The tail of our quadcopter's base plate needs a guard, so that knocks from behind never reach the bare edge or the radio receiver.

Take x from the centreline, y toward the tail and z from the plate's underside. The plate is 3 mm thick with 0.5 mm chamfers. Its half-width is 12.7 mm at y = 27.5 and 11.2 mm at its end, y = 35.5; those corners are rounded 6 and 2.5 mm.

Two 3.5 mm standoffs stand on the plate at (±8.5, 32.4). They are screwed from below with M2 button heads, 3.5 mm across, and both standoff and head must bear on the plate itself. The receiver's board ends at y = 34.5 with its underside at z = 4, and may rest on the guard.

The ground is 3 mm below the plate. We fit 200 a year, before the standoffs go in.

The guard should give under a knock and stay on without glue, so I mould it in TPU as a cap pushed on from behind.

A 1 mm skin follows the tail's outline and reaches y = 36.5, which is 2 mm beyond the receiver. The pocket is 2.9 mm high for the 3 mm plate, so the lips press on it. The upper lip is 1.1 mm thick and ends at about z = 4, just under the receiver. The sole is 1 mm thick, well clear of the ground.

The standoffs pass through 3.3 mm bores in the upper lip. The rubber grips them, and they pin the cap in place while still standing on the plate. Below, 4 mm holes let the screw heads through to bear on laminate, so the joint does not creep loose. The mould parts at half the plate's height, and a slide forms the pocket.

CAD program (OpenSCAD, mm):

```openscad
// Rear bumper.

$fn = 96;

BOTTOM_T = 3;
EDGE = 0.5;
POST_D = 3.5;
REAR_X = 8.5;
REAR_Y = 32.4;
POSTS = [[REAR_X, REAR_Y], [-REAR_X, REAR_Y]];
TAIL_Y = 35.5;
TAIL_HALF = 12.7;
TAIL = [[TAIL_HALF, 27.5, 6], [11.2, TAIL_Y, 2.5]];  // corners (x, y, radius)
SQUEEZE = 0.1;
SKIN = 1;
SOLE = 1;
CAP_Z = BOTTOM_T + SKIN;
HEAD_ROOM = 4;
LEAD_IN = 0.3;
TAIL_CAP_Y = 28.2;
TAIL_WING_Y = 25.2;
SLEEVE_BORE = POST_D - 2 * SQUEEZE;

start = TAIL_WING_Y - 3;
eps = 0.01;

module chamfered_cylinder(r, h, c) {
    hull() {
        cylinder(r = r - c, h = h);
        translate([0, 0, c]) cylinder(r = r, h = h - 2 * c);
    }
}

// The tail's outline, grown and extruded, with both rims chamfered.
// Its front end is round and lies ahead of the wings, where it is cut off.
module tail_block(grow, h, c) {
    x0 = TAIL[0][0] + grow;
    y0 = TAIL[0][1] + grow / 8;
    r0 = TAIL[0][2] + grow;
    x1 = TAIL[1][0] + 0.8 * grow;
    y1 = TAIL[1][1] + grow;
    r1 = TAIL[1][2] + grow;
    lean = atan((x0 - x1) / (y1 - y0));

    hull()
        for (side = [0, 1]) mirror([side, 0, 0]) {
            translate([x0 - r0, start, 0])
                chamfered_cylinder(r0, h, c);
            translate([x0 - r0, y0 - r0 * tan(lean / 2), 0])
                chamfered_cylinder(r0, h, c);
            translate([x1 - r1 * tan((90 - lean) / 2), y1 - r1, 0])
                chamfered_cylinder(r1, h, c);
        }
}

// The room for the chamfered bottom plate in a bumper, whose lip presses on it.
module plate_pocket() {
    tail_block(0, BOTTOM_T - SQUEEZE, EDGE);
}

// Everything ahead of the wings and the cap, as a side view (y, z).
module front_cut() {
    front = start - 10;
    rotate([90, 0, 90])
        linear_extrude(40, center = true)
            polygon([
                [front, -SOLE - eps],
                [TAIL_WING_Y + 1.2, -SOLE - eps],
                [TAIL_WING_Y + 1.2, -SOLE],
                [TAIL_WING_Y, 0.6],
                [TAIL_CAP_Y, BOTTOM_T],
                [TAIL_CAP_Y, CAP_Z + eps],
                [front, CAP_Z + eps]
            ]);
}

module post_hole() {
    // the screw heads bear on the plate
    translate([0, 0, -SOLE - eps])
        cylinder(d = HEAD_ROOM, h = SOLE + 2 * eps);
    cylinder(d = SLEEVE_BORE, h = CAP_Z + eps);
    translate([0, 0, CAP_Z - LEAD_IN])
        cylinder(r1 = SLEEVE_BORE / 2, r2 = SLEEVE_BORE / 2 + LEAD_IN + eps, h = LEAD_IN + eps);
}

difference() {
    translate([0, 0, -SOLE])
        tail_block(SKIN, SOLE + CAP_Z, SKIN - 0.1);
    plate_pocket();
    front_cut();
    for (p = POSTS)
        translate(p) post_hole();
}
```
